- Lower vessel of a robot's disinfectant mister: a shallow pool above, a dry electronics bay below. 500 a year.
- Datum: centre of the underside; y forward, z up. Gussets at x ±180.
- A full tank (200 N) rests on the rim at z 138. Its 308 mm square plinth reaches z 131, over a seal flattened to 6 mm.
- Pool floor z 69. A plate covers x -81 to 110, y -116 to 41; discs need a 116 x 60 opening at (0, -12), six M4 studs pass at x 0, ±64, y -50 and 26.
- Float switch M8 (-96, -30); drain spigot 14 mm (-96, 20).
- Fan under (0, 95): bore 55, M4 on a 50 mm square.
- Front: panel screws x ±92, z 44 and 100, air and knob between; M14 cock x -96, z 24.
- Underside: M4 inserts (±128, ±152), (±128, 0).

The vessel needs an outer skin, a pool sunk into its top and a dry space between them. Rotation moulding makes that as one closed hollow from one simple mould, where injection moulding would need large tools and a joint. Polypropylene stands the disinfectant and lets the drain spigot be welded in.

I make it 356 mm square, which leaves 2 mm to each gusset for the moulding's scatter, with 4 mm walls. The top step is 312 mm square at its floor and 13 mm deep: 2 mm of play round the plinth, and room for the seal. The pool measures 236 x 180 mm at its floor, 56 mm below the step, and holds the plate with the float's wing. Both recesses have 3° of draft, so the mould lets go.

All openings are routed or drilled afterwards. The largest, 220 x 260 mm in the underside, lets hands and the circuit board into the bay.

CAD program (CadQuery, mm):

```python
"""Mist housing."""

import math
import cadquery as cq

CLEAR = {3: 3.4, 4: 4.5, 5: 5.5, 6: 6.6, 10: 10.5}
STUD_RELIEF = 6.2
INSERT_D = 5
LEAD = 0.5  # the cock's hole is this much wider than its thread
SIDE, CHAMFER, ROTO = 356, 20, 4
DRAFT = 3  # on every core of the rotation moulds
HOUSING_H, HOUSING_SIDE_R, HOUSING_END_R, SEAM_R = 138, 38, 15, 1.5
STEP_W, STEP_R, STEP_DEEP, INSIDE_R = 312, 30, 13, 4
STEP_Z = HOUSING_H - STEP_DEEP
BASIN, BASIN_Y, BASIN_Z = (236, 180), -35, 69
PIPE_Y = -12
WELL = (116, 60)
WELL_R = 10
DISC_STUDS = [(x, y) for x in (-64, 0, 64) for y in (-38, 38)]  # they draw a steel ring under the basin's floor, and so the floor, flat against the plate
LEVEL_AT = (-96, -30)
FAN_Y = 95
FAN_PITCH = 50
FAN_BORE = 55
DOOR = (220, 260)
FEET = [(x, y) for x in (-128, 128) for y in (-152, 152)]
BOTTOM_SCREWS = [(-128, 0), (128, 0)]
DIAL_Z = 72
DIAL_HOLE = (168, 46)
DIAL_SCREWS = [(x, z) for x in (-92, 92) for z in (-28, 28)]
DRAIN_AT, COCK_Z = (-96, 20), 24
TAIL_HEAD = 14
COCK_THREAD = 14


def moved(points, x, y):
    return [(a + x, b + y) for a, b in points]


def square(pitch):
    return [(x, y) for x in (-pitch / 2, pitch / 2) for y in (-pitch / 2, pitch / 2)]


def hollow(size, y, r, floor, grow, root=INSIDE_R):
    """A drafted recess with a filleted floor, open upward, grown all round; size and r hold at its floor."""
    deep = 100
    spread = grow + (deep - grow) * math.tan(math.radians(DRAFT))
    mouth = cq.Sketch().rect(size[0] + 2 * spread, size[1] + 2 * spread).vertices().fillet(r + spread)
    return (
        cq.Workplane(cq.Plane((0, y, floor + deep - grow), (1, 0, 0), (0, 0, -1)))
        .placeSketch(mouth)
        .extrude(deep, taper=DRAFT)
        .faces("<Z")
        .edges()
        .fillet(root + grow)
    )


def housing_form(inset):
    side, high = SIDE - 2 * inset, HOUSING_H - 2 * inset
    base = cq.Workplane("XY", origin=(0, 0, inset))
    upward = (True, True, False)
    form = (
        base.box(side, side, high, centered=upward)
        .edges("|Z")
        .chamfer(CHAMFER - inset * (2 - math.sqrt(2)))
    )
    if not inset:
        form = form.faces(">Z").edges().fillet(SEAM_R)
    form = form.intersect(
        base.box(side, 2 * SIDE, high + 10, centered=upward)
        .edges("|Y and <Z")
        .fillet(HOUSING_SIDE_R - inset)
    )
    form = form.intersect(
        base.box(2 * SIDE, side, high + 10, centered=upward)
        .edges("|X and <Z")
        .fillet(HOUSING_END_R - inset)
    )
    form = form.cut(hollow((STEP_W, STEP_W), 0, STEP_R, STEP_Z, inset))
    form = form.cut(hollow(BASIN, BASIN_Y, 16, BASIN_Z, inset))
    if inset:  # the melt rounds the corner under the basin's rim
        step = form.faces("|Z").faces(">Z[-2]").val()
        form = form.newObject(step.innerWires()).edges().fillet(SEAM_R)
    return form


part = housing_form(0).cut(housing_form(ROTO))

bottom = (
    cq.Sketch()
    .rect(*DOOR)
    .vertices()
    .fillet(20)
    .push(FEET + BOTTOM_SCREWS)
    .circle(INSERT_D / 2)
    .reset()
)
part = part.cut(cq.Workplane("XY").placeSketch(bottom).extrude(ROTO))

basin = (
    cq.Sketch()
    .push([(0, PIPE_Y)])
    .rect(*WELL)
    .reset()
    .vertices()
    .fillet(WELL_R)
    .push(moved(DISC_STUDS, 0, PIPE_Y))
    .circle(STUD_RELIEF / 2)
    .push([LEVEL_AT])
    .circle(8.2 / 2)
    .push([DRAIN_AT])
    .circle(TAIL_HEAD / 2)
    .reset()
)
part = part.cut(cq.Workplane("XY", origin=(0, 0, BASIN_Z)).placeSketch(basin).extrude(-ROTO))

fan = (
    cq.Sketch()
    .push([(0, FAN_Y)])
    .circle(FAN_BORE / 2)
    .push(moved(square(FAN_PITCH), 0, FAN_Y))
    .circle(CLEAR[4] / 2)
    .reset()
)
part = part.cut(cq.Workplane("XY", origin=(0, 0, STEP_Z)).placeSketch(fan).extrude(-ROTO))

dial = (
    cq.Sketch()
    .push([(0, DIAL_Z)])
    .rect(*DIAL_HOLE)
    .reset()
    .vertices()
    .fillet(8)
    .push(moved(DIAL_SCREWS, 0, DIAL_Z))
    .circle(INSERT_D / 2)
    .push([(DRAIN_AT[0], COCK_Z)])
    .circle((COCK_THREAD + LEAD) / 2)
    .reset()
)
part = part.cut(cq.Workplane("XZ", origin=(0, SIDE / 2, 0)).placeSketch(dial).extrude(ROTO))

result = part
```
